- Job: carries one wheel bearing's housing under the side beam of a 2 t rail cart.
- Datum: axle centre, in the bearing's middle plane; x towards the cart's middle, y up.
- The housing bears on two pads, 70 mm wide. The pads need a level face at y = 100, looking down, and an upright face at x = 100, looking towards the axle.
- M16 bolts pass through in pairs, 34 mm apart across the beam: at x = -102 in the level face, at y = -92 in the upright one.
- A 12 mm beam web stands on top, in the middle plane. It has a window for the upper nuts, at x = -144 to -60 and 60 mm high. A bottom flange, 90 mm wide, meets the far side of the upright face at y = -55 to -43. Both are cut to suit.
- The cart's end plate stands at x = -473.
- The wheel's outer face is 50 mm inboard of the middle plane. Rail top is at y = -135; keep 20 mm clear.
- Load: 24.5 kN upward. Indoors.
- 240 a year.

The housing needs two faces at right angles, and the web and flange need something to weld to. One strip of 12 mm S235, laser cut and bent once, gives both faces without a weld in the corner between them. The inside radius is 20 mm.

The level leg runs 585 mm, right up to the end plate, so it also serves as the beam's lower flange over the wheel. The upright leg ends at y = -110. That is 18 mm below the lower bolts' centres and leaves 25 mm over the rail.

The width is 90 mm, like the bottom flange it meets. It gives the 70 mm pads 10 mm each side for their welds, and passes the wheel with 5 mm to spare. The web stands directly over the level pad, and its window ends 60 mm short of the axle's centre, so the 24.5 kN goes almost straight up.

The bolt holes are 18 mm, drilled together with the pads after welding so that they line up. The sides and the toe are broken by 0.5 mm, because hands reach them.

The model, in build123d:

```python
"""Seat plate."""

from build123d import *

BASE = (Align.CENTER, Align.CENTER, Align.MIN)
SIDES = (1, -1)
CLEAR = {4: 4.5, 5: 5.5, 6: 6.6, 8: 9, 12: 13.5, 16: 18}  # clearance holes by thread
EDGE_BREAK = 0.5  # at 45 degrees on the cut edges that a hand meets
FLANGE_D = 300  # the wheel's flange; AXLE_Z and TOE_Z are heights over its lowest point
WHEELBASE = 2120
AXLE_Y, AXLE_Z = WHEELBASE / 2, FLANGE_D / 2
DECK_L = 3100
LIP = 5
END_T = 12
END_Y = DECK_L / 2 - LIP - END_T  # inner face
BEAM_W = 90
SEAT, SEAT_T, SEAT_R, TOE_Z = 100, 12, 20, 40  # SEAT: from the axle to both faces
TOP_BOLT, SIDE_BOLT, BOLT_PITCH = 102, 92, 34
SEAT_PATH = ((AXLE_Y - END_Y, SEAT), (SEAT, SEAT), (SEAT, TOE_Z - AXLE_Z))


def bent_section(path, t, r):
    """Section of a sheet t thick that lies left of the path, bent to an inside radius r."""
    points = [Vector(p) for p in path]
    ways = [(b - a).normalized() for a, b in zip(points, points[1:])]
    lefts = [Vector(-w.Y, w.X) for w in ways]
    mitres = [lefts[0], *((a + b) / (1 + a.dot(b)) for a, b in zip(lefts, lefts[1:])), lefts[-1]]
    other = [p + m * t for p, m in zip(points, mitres)]
    with BuildSketch() as section:
        Polygon(*points, *other[::-1], align=None)
        for p, q, a, b in zip(points[1:], other[1:], ways, ways[1:]):
            inside, outside = (q, p) if a.cross(b).Z > 0 else (p, q)
            fillet(section.vertices().sort_by_distance(inside)[0], r)
            fillet(section.vertices().sort_by_distance(outside)[0], r + t)
    return section.sketch


def housing_bolts(top, side):
    """The four bolts' places about the axle: on a level face at the height top, and on an upright one at side."""
    return [*(Plane((-TOP_BOLT, top, s * BOLT_PITCH / 2), x_dir=(1, 0, 0), z_dir=(0, 1, 0)).location for s in SIDES),
            *(Plane((side, -SIDE_BOLT, s * BOLT_PITCH / 2), x_dir=(0, 1, 0), z_dir=(1, 0, 0)).location for s in SIDES)]


with BuildPart() as seat:
    extrude(bent_section(SEAT_PATH, SEAT_T, SEAT_R), BEAM_W / 2, both=True)
    chamfer(seat.edges().filter_by(Plane.XY) + seat.edges().filter_by(Axis.Z).group_by(Axis.Y)[0], EDGE_BREAK)
    with Locations(housing_bolts(SEAT, SEAT)):
        Cylinder(CLEAR[16] / 2, SEAT_T, align=BASE, mode=Mode.SUBTRACT)

result = seat.part
```
